On each arm of a spraying drone this piece covers a potted IP67 motor controller and carries off its heat, about 50 W in hover; 1,200 are made a year. Heights are from the arm tube's axis and lengths inward from the motor's: the controller, 71.6 × 39.6 × 14 mm with 5.5 mm corners, stands centred at 126 on a 2 mm tray whose top is at 26 and which is 45 wide, takes a 40 × 36 mm thermal pad of 6 W/mK, centred at 111 and squeezed to 1 mm, and sends three 7.5 mm plugs, 9 mm apart at height 36.5, toward the motor, whose rim is at 55.5. It can be fixed to two M3 nuts under the tray at 66, 17 to each side, and to M3 threads in both flanks of a 45 mm wide, 10 mm long band at 168, height 15.5; spray drifts from all sides, and blades pass at height 75.

Heat and spray decide this one. A plastic lid would keep the spray out and the heat in, so I mill a cover from 6061, hollowed from below and finned from above.

The roof lies 15 mm above the tray: 14 for the controller and 1 for the squeezed pad. A 40 × 36 mm pad of 6 W/mK adds about 0.12 K/W, or 6 K at 50 W. Over it, nine grooves 3.2 mm wide and 4 deep leave 2 mm of roof and fins 1.2 mm thick. The pad stops at 131, since from 135 to 161 the roof rises into a hollow hump, which would not touch it.

The 72 × 40 mm room holds the controller at its four corners; the walls between are relieved. A channel 27 mm wide lets the three plugs out toward the motor.

Along both flanks the skirt passes outside the tray and ends 5 mm below its underside, so water drips off clear of the joint. The ends have no skirt: the far wall stands flush on the tray's end, and the channel's mouth, 27 × 15 mm, is open toward the motor. Spray gets in there, so the cover only sheds the most of it, and the controller's own IP67 sealing has to keep out the rest. Two ears reach down over the band for its side screws, and two counterbored holes in the finned roof take the tray screws.

CAD program (CadQuery, mm):

```python
"""Controller housing. A finned cover, which lifts off the controller and its plugs."""

import cadquery as cq

CLEAR = {2.5: 2.9, 3: 3.4, 4: 4.5, 5: 5.5, 6: 6.6}
MILL_R = 5.5
MOUNT_TOP = 24
ESC_X0, ESC_X1, ESC_W, ESC_TOP, ESC_SKIRT, ESC_HUMP = -174, -60, 50, 47, 19, 51
TRAY_T = 2
TRAY_TOP = MOUNT_TOP + TRAY_T
BAND_X = -168
BAND_D = 45
BAND_SCREW_Z = 15.5
TRAY_SCREW_X, TRAY_SCREW_Y, TRAY_SCREW_Z, TRAY_SCREW_D = -66, 17, 42, 7.5  # counterbored through the fins
LEAD_X = -126


def both(points):
    """Half an outline at x >= 0 and its mirror image."""
    return [*points, *[(-x, y) for x, y in reversed(points) if x]]


def slab(x0, x1, y0, y1, z0, z1, r=0):
    block = cq.Workplane("XY", origin=(x0, y0, z0)).box(x1 - x0, y1 - y0, z1 - z0, centered=False)
    return block.edges("|Z").fillet(r) if r else block


BAND_SCREW, EAR_Z = (BAND_X, BAND_SCREW_Z), BAND_SCREW_Z - 4.5
TRAY_SCREWS = [(TRAY_SCREW_X, -TRAY_SCREW_Y), (TRAY_SCREW_X, TRAY_SCREW_Y)]
PHASE_ROOM = 13.5  # half the width of the channel for the phase plugs
ESC_ROOF, ESC_ROOM, FIN_FLOOR = ESC_TOP - 6, (LEAD_X - 36, LEAD_X + 36, 20), ESC_TOP - 4
ESC_FIN_Y, ESC_SLOPE, ESC_BEVEL = [4.4 * k for k in range(-4, 5)], 8, 3
HUMP_X, HUMP_W = (ESC_X0 + 10, ESC_X0 + 42), 42
SKIRT_IN = BAND_D / 2 + 0.05
ESC_RELIEFS = [(LEAD_X - 29, LEAD_X + 29, SKIRT_IN), (ESC_X0 + 2.5, LEAD_X, 14.5), (ESC_ROOM[1] + 3, TRAY_SCREW_X - 5, SKIRT_IN)]  # from, to, half width; they leave the controller its four corners
HUMP_ROOM, HUMP_ROOF = (HUMP_X[0] + 3, HUMP_X[1] - 3, 14.5), ESC_HUMP - 2

w = ESC_W / 2
housing = (
    cq.Workplane("YZ", origin=(ESC_X0, 0, 0))
    .polyline(both([(w, EAR_Z), (w, ESC_TOP - ESC_BEVEL), (w - ESC_BEVEL, ESC_TOP), (HUMP_W / 2, ESC_TOP), (HUMP_W / 2, ESC_HUMP)]))
    .close()
    .extrude(ESC_X1 - ESC_X0)
)
slope = (
    cq.Workplane("XZ")
    .polyline([(ESC_X0, ESC_HUMP - ESC_SLOPE), (ESC_X0 + ESC_SLOPE, ESC_HUMP), (ESC_X0, ESC_HUMP)])
    .close()
    .extrude(w, both=True)
)
housing = (
    housing.cut(slope)
    .cut(slab(HUMP_X[1], ESC_X1, -w, w, ESC_TOP, ESC_HUMP))
    .cut(slab(2 * BAND_X - ESC_X0, ESC_X1, -w, w, EAR_Z, ESC_SKIRT))
    .cut(slab(ESC_X0, ESC_X1, -SKIRT_IN, SKIRT_IN, EAR_Z, TRAY_TOP))
)
for x0, x1, y in (ESC_ROOM, *ESC_RELIEFS):
    housing = housing.cut(slab(x0, x1, -y, y, TRAY_TOP, ESC_ROOF, MILL_R))
housing = housing.cut(slab(LEAD_X, ESC_X1, -PHASE_ROOM, PHASE_ROOM, TRAY_TOP, ESC_ROOF))
housing = housing.cut(slab(*HUMP_ROOM[:2], -HUMP_ROOM[2], HUMP_ROOM[2], ESC_ROOF, HUMP_ROOF, MILL_R))
for y in ESC_FIN_Y:
    housing = housing.cut(slab(HUMP_X[1] + 1, ESC_X1 + 2, y - 1.6, y + 1.6, FIN_FLOOR, ESC_HUMP, 1.55))
    housing = housing.cut(slab(ESC_X0 - 2, HUMP_X[0], y - 1.6, y + 1.6, FIN_FLOOR + 2, ESC_HUMP, 1.55))
housing = (
    housing.copyWorkplane(cq.Workplane("XZ", origin=(0, -w, 0)))
    .pushPoints([BAND_SCREW])
    .hole(CLEAR[3])
    .copyWorkplane(cq.Workplane("XY", origin=(0, 0, ESC_TOP)))
    .pushPoints(TRAY_SCREWS)
    .cboreHole(CLEAR[3], TRAY_SCREW_D, ESC_TOP - TRAY_SCREW_Z, ESC_TOP - TRAY_TOP)
)

result = housing
```
